An oval plate frames the charging port on the back of a fur-covered toy and clamps the fur's cloth to the housing. Datum in mm: middle of its underside, x across, y down, heights outwards.

- Housing: flat land 36.6 x 20.6, 0.2 below the datum once the cloth is squeezed. Two 2 mm screws at y ±6.4, heads 3.8 across and 1.6 high.
- USB-C socket, 8.94 x 3.26, at x −4.9, its mouth at height 1.05. Plug bodies up to 12.35 x 6.5 must go fully in.
- Power key at x 6.5: head 5 across, up to height 3.0; flange 7 across, top at 1.6. It moves 1.0 inwards, must stay captive, and must be pressed by a fingertip but not by a flat surface.
- Charge light at x −7, y −4.6.
- Removable for repair; 150,000 a year.

The key sets the thickness: at 3.2 the plate's face stands 0.2 above the key's head, so a flat surface rests on the plate. A dish, 8 across and 0.8 deep, lets the fingertip in. From below, a recess 7.4 across and 1.6 deep traps the flange.

The outline is a slot shape of 31 x 19, which stays inside the housing's land and clamps the cloth all round.

A plug needs more than the socket's window, so a recess of 13 x 7 goes down to a 1 mm floor, level with the socket's mouth. Round the socket itself the window is 0.3 larger.

The screw heads are sunk 0.2 and leave 1.4 under them. Between their bores and the plug's recess 0.8 of wall remains. The light shines through a 1.2 hole.

All openings and recesses run straight up or down, so ABS is injection moulded with a plain pull, 1° of draft outside and a 0.6 rounded edge.

The part in FreeCAD (millimetres):

```python
"""Port surround. z = 0 is the underside, which clamps the cloth on the housing's flat land."""

import math

import FreeCAD as App
import Part
from FreeCAD import Vector

DRAFT = 1
CLOTH = 0.3
SCREW_HEAD = (3.8, 1.6)
CLEAR_D = 2.4
PORT_LAND = 40
PORT_PLATE = (31, 19, 3.2)
PORT_FLOOR = 1
PORT_SCREWS = [(0, -6.4), (0, 6.4)]
PORT_SCREW_FLOOR = 1.4
PORT_Y = PORT_LAND + CLOTH * 2 / 3  # the surround's underside, on the squeezed cloth
USB_X, USB, USB_R = -4.9, (8.94, 3.26, 9.25), 1.3  # USB Type-C receptacle
USB_BODY = (13, 7, 0.8)  # room for the largest Type-C plug body, 12.35 x 6.5, even with square corners
USB_WINDOW = (USB[0] + 0.3, USB[1] + 0.3)
KEY_X = 6.5
KEY_D = 5
KEY_FLANGE_D = 7
KEY_FLANGE_T = 0.8
DISH_D = 8
DISH_DEEP = 0.8
KEY_PLAY, KEY_SQUEEZE = 0.3, 0.45  # before the switch, and in the soft stem after its click: each outlasts the stack's scatter
SWITCH_TRAVEL = 0.25
KEY_STROKE = KEY_PLAY + SWITCH_TRAVEL + KEY_SQUEEZE
KEY_POCKET = PORT_LAND + KEY_STROKE + KEY_FLANGE_T - PORT_Y  # in the surround, for the flange
LIGHT_AT, LIGHT_D = (-7, 4.6), 1.2

UP = Vector(0, 0, 1)


def rounded_box(x, z, length, width, height, radius):
    """A box centred on (x, 0) that stands on z, with its upright edges rounded."""
    box = Part.makeBox(length, width, height, Vector(x - length / 2, -width / 2, z))
    upright = [e for e in box.Edges if e.BoundBox.ZLength > height / 2]
    return box.makeFillet(radius, upright)


thick = PORT_PLATE[2]

# the drafted slot: a middle and two half cones
r_low = PORT_PLATE[1] / 2
r_top = r_low - thick * math.tan(math.radians(DRAFT))
end_x = PORT_PLATE[0] / 2 - r_low
profile = Part.makePolygon([
    Vector(-end_x, -r_low, 0),
    Vector(-end_x, r_low, 0),
    Vector(-end_x, r_top, thick),
    Vector(-end_x, -r_top, thick),
    Vector(-end_x, -r_low, 0),
])
middle = Part.Face(profile).extrude(Vector(2 * end_x, 0, 0))
ends = []
for x, turn in [(-end_x, 90), (end_x, -90)]:
    end = Part.makeCone(r_low, r_top, thick, Vector(x, 0, 0), UP, 180)
    ends.append(end.rotated(Vector(x, 0, 0), UP, turn))
surround = middle.multiFuse(ends).removeSplitter()
surround = surround.makeFillet(0.6, [e for e in surround.Edges if e.BoundBox.ZMin > thick - 0.01])

cuts = [
    rounded_box(USB_X, PORT_FLOOR, USB_BODY[0], USB_BODY[1], thick, USB_BODY[2]),
    rounded_box(USB_X, -1, USB_WINDOW[0], USB_WINDOW[1], thick + 2, USB_R),
    Part.makeCylinder(LIGHT_D / 2, thick + 2, Vector(LIGHT_AT[0], -LIGHT_AT[1], -1)),
]
for x, y in PORT_SCREWS:
    cuts.append(Part.makeCylinder(CLEAR_D / 2, thick + 2, Vector(x, y, -1)))
    cuts.append(Part.makeCylinder(SCREW_HEAD[0] / 2 + 0.2, thick, Vector(x, y, PORT_SCREW_FLOOR)))
cuts += [
    Part.makeCylinder(KEY_D / 2 + 0.2, thick + 2, Vector(KEY_X, 0, -1)),
    Part.makeCone(KEY_D / 2 + 0.2, DISH_D / 2, DISH_DEEP, Vector(KEY_X, 0, thick - DISH_DEEP)),
    Part.makeCylinder(KEY_FLANGE_D / 2 + 0.2, KEY_POCKET, Vector(KEY_X, 0, 0)),
]
for tool in cuts:
    surround = surround.cut(tool)

result = surround.removeSplitter()
Part.show(result)
```
